- Closes the rear of a robot's base and carries the main cable connector. Fitters plug and unplug the cable by hand.
- Datum: centre of the opening, seen from outside. The opening is 144 x 88 mm in a flat machined face; the panel may cover up to 190 x 130 mm.
- The casting has four M5 threads at ±82 across, ±53 up.
- The connector housing sits outside, centred. Its body, 110 x 33 mm, passes through, and its four M4 screws stand at ±65, ±16. They reach 5 mm past its flange.
- An M5 earth screw goes in from inside, 55 right and 36 down, and needs bare metal under its lug.
- No loose nuts behind, where they could drop into the base.
- Dry indoor air; 400 a year.

The connector's screws need threads in the panel itself, and that sets the thickness. In 5 mm of steel an M4 gets 5/0.7 = 7 turns; 2 mm sheet would give fewer than three.

S235 is cut by laser, outline, window and holes in one go, then tapped in a jig. At 400 a year a press tool has nothing to save. Tumbling takes off the sharp edges, and powder coat protects it, with the earth point masked and all five threads plugged, as the coat would jam their screws.

The plate is 182 x 124 mm, so it laps the opening by 18 mm or more all round and leaves 9 mm from each fixing hole's centre to the edge. The window is 112 x 35 mm, 1 mm clear of the connector's body on every side. Fixing holes are 5.5 mm for the M5 screws. The earth thread goes right through the plate.

The model, in OpenSCAD:

```openscad
// Connector panel.

$fn = 96;

eps = 0.01;

CLEAR_M5 = 5.5;
PANEL_HALF = [91, 62];
PANEL_T = 5;
PANEL_RADIUS = 6;
BASE_PANEL_SPOTS = [82, 53];

// size 24B bulkhead housing: M4 on 130 x 32
INLET_WINDOW = [56, 17.5];
INLET_RADIUS = 3;
INLET_SPOTS = [65, 16];
INLET_TAP = 4;

EARTH_SPOT = [55, -36];
EARTH_TAP = 5;

function corners(half) = [for (sx = [-1, 1], sy = [-1, 1]) [sx * half[0], sy * half[1]]];

module outline(half, radius) {
    offset(r = radius)
        square([2 * (half[0] - radius), 2 * (half[1] - radius)], center = true);
}

module holes(spots, d) {
    for (spot = spots)
        translate([spot[0], spot[1], -eps])
            cylinder(d = d, h = PANEL_T + 2 * eps);
}

difference() {
    linear_extrude(PANEL_T)
        outline(PANEL_HALF, PANEL_RADIUS);

    holes(corners(BASE_PANEL_SPOTS), CLEAR_M5);

    translate([0, 0, -eps])
        linear_extrude(PANEL_T + 2 * eps)
            outline(INLET_WINDOW, INLET_RADIUS);

    holes(corners(INLET_SPOTS), INLET_TAP);
    holes([EARTH_SPOT], EARTH_TAP);
}
```
